This part closes the tail of a drone's thin plastic pod and carries the motor plate.

- Pod: inside radius 38 mm at its rear edge, widening at 42 mm further forward to 46 mm at the sides, 49 mm at the top and 45 mm at the bottom. The part is bonded in.
- Motor plate: seats 0.2 mm behind the pod's edge, with a 54 mm pilot 2 mm deep and four M3 screws on a 64 mm circle, at 45° to the vertical.
- Motor: 50 mm across, its spinning bell running from 11.8 to 49 mm forward of the plate's seat.
- Cooling air leaves through the plate in four groups of holes, at top, bottom and sides. Each group is 28 mm wide and reaches out to a 71 mm circle.
- Four motor leads, up to 5 mm thick and within 11 mm of the centre, come in along the bottom to the motor's fixed base, 6.5 mm forward of the plate's seat, and must never touch the bell.
- Loads: 50 N thrust forward, 70 N aft at launch, 1.4 N m of torque.

Output is 300 a year.

A tapered outside, air channels and a cable guard in one small piece suit nylon powder printing, and 300 a year doesn't justify a mould.

The ring is 13 mm long and follows the pod's inside with room for glue. Its 54.2 mm bore takes the plate's pilot. The screws go into heat-set M3 inserts, whose 4 mm holes sit in the four solid corners. Torque puts only 1.4 / (4 x 0.032) = 11 N on each screw.

Between the corners, four channels 28 mm wide run right through, out to 71 mm across, so that the ring blocks none of the plate's outlets. About 2.3 mm of wall remains outside them at the rear.

The leads use the lowest channel. A tongue 34 mm wide and 1.8 mm thick reaches forward over them, 2.2 mm clear of the bell. It joins the ring's front face over only 3 mm at each side of the channel, so it guides cables but must not be used as a handle.

The channels' cut ends exactly at the ring's front face, 13 mm forward of the pod's edge, so that the tongue reaches the ring at its full width. A cut that ran 4 mm further would take the tongue's middle with it, and leave the last 5.4 mm of the bell bare just where the leads rise to the motor. As it is, the tongue's edge holds the leads about 1.5 mm off the 1.4 mm of bell that remains. Under that edge the channel is 6.5 mm deep at its middle, which lets the 5 mm leads through.

The model, in FreeCAD:

```python
"""Tail ring, in the pod's frame: y runs aft from the nose, z up from the pod's axis; the pod's rear edge lies at y = 1262."""

import math
import FreeCAD as App
import Part
from FreeCAD import Vector

GLUE = 0.15  # glue line between a shell and what is bonded in it
SHELL = 1
FIT = SHELL + GLUE  # from the pod's outside to what is bonded in it
M3_INSERT = 4
POD_ROWS = ((249.2, 88, 88, 88), (330, 88, 94, 89), (450, 87, 98, 90), (600, 86, 98, 90), (760, 85, 95, 88), (910, 80, 87, 83), (1000, 73, 79, 74), (1080, 65, 70, 64), (1160, 56, 60, 54), (1220, 47, 50, 46), (1262, 39, 39, 39))
POD_TAIL = POD_ROWS[-1][0]
PLATE_D = 78
PLATE_PILOT = 2
PLATE_PILOT_D = 54
PLATE_PCD = 64
MOTOR_D = 50
MOTOR_BASE = 9
MOTOR_BELL = 38
OUTLET_D = 8
OUTLET_PCD = 63
OUTLET_W = 28
TAIL_RING = 13


def smooth(rows, x):
    """The values of a table at x, on a fair curve through its rows."""
    k = max(0, min(len(rows) - 2, sum(r[0] <= x for r in rows) - 1))
    step = rows[k + 1][0] - rows[k][0]
    t = (x - rows[k][0]) / step

    def slope(j, i):
        a, b, c = rows[max(j - 1, 0)], rows[j], rows[min(j + 1, len(rows) - 1)]
        if a is b or b is c:
            return (c[i] - a[i]) / (c[0] - a[0])
        return ((b[i] - a[i]) / (b[0] - a[0]) * (c[0] - b[0]) + (c[i] - b[i]) / (c[0] - b[0]) * (b[0] - a[0])) / (c[0] - a[0])

    return [(1 + 2 * t) * (1 - t) ** 2 * rows[k][i] + t * t * (3 - 2 * t) * rows[k + 1][i] + step * t * (1 - t) * ((1 - t) * slope(k, i) - t * slope(k + 1, i)) for i in range(1, len(rows[0]))]


def sin(degrees):
    return math.sin(math.radians(degrees))


def cos(degrees):
    return math.cos(math.radians(degrees))


def steps(first, last, count):
    return [first + (last - first) * k / count for k in range(count + 1)]


def pod_row(y, depth=0):
    return [size - depth for size in smooth(POD_ROWS, y)]


def half_ellipse(a, b, rise):
    curve = Part.BezierCurve()
    curve.setPoles([a, a + rise * 2, b + rise * 2, b])
    curve.setWeight(2, 1 / 3)
    curve.setWeight(3, 1 / 3)
    return curve.toShape()


def pod_outline(y, depth):
    """A section of the pod, as a wire across it at y."""
    half, top, bottom = pod_row(y, depth)
    a, b = Vector(half, y, 0), Vector(-half, y, 0)
    return Part.Wire([half_ellipse(a, b, Vector(0, 0, top)), half_ellipse(b, a, Vector(0, 0, -bottom))])


def pod_plug(front, rear, depth):
    return Part.makeLoft([pod_outline(y, depth) for y in steps(front, rear, 2)], True, False)


def ring(diameter, count, start=0):
    return [(diameter / 2 * cos(start + 360 * k / count), diameter / 2 * sin(start + 360 * k / count)) for k in range(count)]


def drill(place, diameter, depth):
    """The cutter for a round hole, from a point in the pod towards the nose."""
    return Part.makeCylinder(diameter / 2, depth, place, Vector(0, -1, 0))


def block(xs, ys, zs):
    return Part.makeBox(*(abs(b - a) for a, b in (xs, ys, zs)), Vector(min(xs), min(ys), min(zs)))


def about(middle, size):
    return middle - size / 2, middle + size / 2


PLATE_SCREWS_AT = ring(PLATE_PCD, 4, 45)
PLATE_Y = POD_TAIL + 0.2
MOTOR_Y = PLATE_Y - PLATE_PILOT

collar = pod_plug(POD_TAIL - TAIL_RING, POD_TAIL + 0.2, FIT)
collar = collar.cut(drill(Vector(0, POD_TAIL + 1, 0), PLATE_PILOT_D + 0.2, 20))
guard = block(about(0, OUTLET_W + 6), (MOTOR_Y - MOTOR_BASE - MOTOR_BELL, POD_TAIL - TAIL_RING + 1), (-MOTOR_D / 2 - 4, -MOTOR_D / 2 - 2.2))  # keeps the leads off the motor's bell
collar = collar.fuse(guard).removeSplitter()

# four channels right through; the motor's leads slide in along the lowest
length = (POD_TAIL - TAIL_RING, POD_TAIL + 1)  # ends at the ring's front face, which leaves the guard over the leads whole
channels = block(about(0, OUTLET_W), length, about(0, PLATE_D))
channels = channels.fuse(block(about(0, PLATE_D), length, about(0, OUTLET_W))).removeSplitter()
channels = channels.common(drill(Vector(0, POD_TAIL + 1, 0), OUTLET_PCD + OUTLET_D, TAIL_RING + 1))
collar = collar.cut(channels)

for x, z in PLATE_SCREWS_AT:
    collar = collar.cut(drill(Vector(x, POD_TAIL + 0.2, z), M3_INSERT, 9))

result = collar.removeSplitter()
Part.show(result)
```
